Water density changes from port to port, so a hull crawler carries two equal, removable pieces of lift under one side. Both are stacked for fresh water, one stays for brackish water, none for the sea.

- Each must lift at least 0.6 kg in fresh water.
- Datum: vehicle mid-plane, and the centre of the front support; y runs aft.
- Flat supports at y = 0 and 226 mm, each with an M5 thread from below, 160 mm from the mid-plane.
- The supports' undersides are 58 mm above the hull. The stack, screw heads apart, must stay 20 mm clear of it.
- Round cups, 91 mm in radius, are centred on the mid-plane at y = 0 and 226.
- A 13 mm spring, with its anchor, runs forward from y = −24, 200 mm from the mid-plane.
- Tyres begin 251 mm from the mid-plane; brushes, when level, reach back to y = −124. Fully lowered and tilted, their stud tips reach y = −98, 24 mm above the hull.
- 20 a year, used down to 30 m.

Two layers share 38 mm of height. Each is 17 mm thick, and the lift has to come from area. Rigid PVC foam of 130 kg/m³ is routed to an outline that fills the free floor.

The main part runs from 96 to 244 mm off the mid-plane, which leaves 5 mm to the cups and 7 mm to the tyre. Ahead of the front support the spring is in the way, so the outline narrows to a nose that ends 188 mm out. It passes between cup and spring, at least 7 mm from the cup and about 5 mm from the spring.

The nose ends at y = −92 (−195 in the program), 6 mm behind the stud tips of a fully lowered and tilted brush. A nose 10 mm longer lifts 0.70 kg, but such a brush strikes its lower layer by 4 mm.

The area is 148 × 270 + 92 × 70 = 46,400 mm². At 17 mm that is 0.79 l, or 0.69 kg of lift in fresh water.

Two plain 5.5 mm holes let one pair of screws hold both layers; a single layer needs a shorter pair. All corners have a 12 mm radius.

CAD program (FreeCAD, mm):

```python
"""Trim float. x = 0 is the vehicle's mid-plane, and the float lies at negative x.
y = 0 is 103 mm behind the centre of the front support; z = 0 is the float's underside."""

import FreeCAD as App
import Part
from FreeCAD import Vector

CLEAR = {3: 3.4, 4: 4.5, 5: 5.5, 6: 6.6}
CRADLE_YS = (-103, 123)
TRIM_FLOAT = {"x0": 96, "x1": 244, "nose": (188, -195), "beyond": 22, "t": 17, "screw_x": 160, "corner": 12}

TRIM_FLOAT_SCREWS = [(-TRIM_FLOAT["screw_x"], y) for y in CRADLE_YS]


def trim_float_outline():
    """Its nose passes between the front cup and the spring, and ends short of a lowered and tilted brush."""
    f, (nose_x, nose_y) = TRIM_FLOAT, TRIM_FLOAT["nose"]
    front, rear = CRADLE_YS[0] - f["beyond"], CRADLE_YS[1] + f["beyond"]
    points = [(-f["x0"], nose_y), (-f["x0"], rear), (-f["x1"], rear), (-f["x1"], front), (-nose_x, front), (-nose_x, nose_y)]
    return Part.Face(Part.makePolygon([Vector(x, y, 0) for x, y in points + points[:1]]))


foam = trim_float_outline().extrude(Vector(0, 0, TRIM_FLOAT["t"]))
upright_edges = [e for e in foam.Edges if e.BoundBox.ZLength > TRIM_FLOAT["t"] / 2]
foam = foam.makeFillet(TRIM_FLOAT["corner"], upright_edges)

for x, y in TRIM_FLOAT_SCREWS:
    foam = foam.cut(Part.makeCylinder(CLEAR[5] / 2, TRIM_FLOAT["t"] + 2, Vector(x, y, -1)))

result = foam
Part.show(result)
```
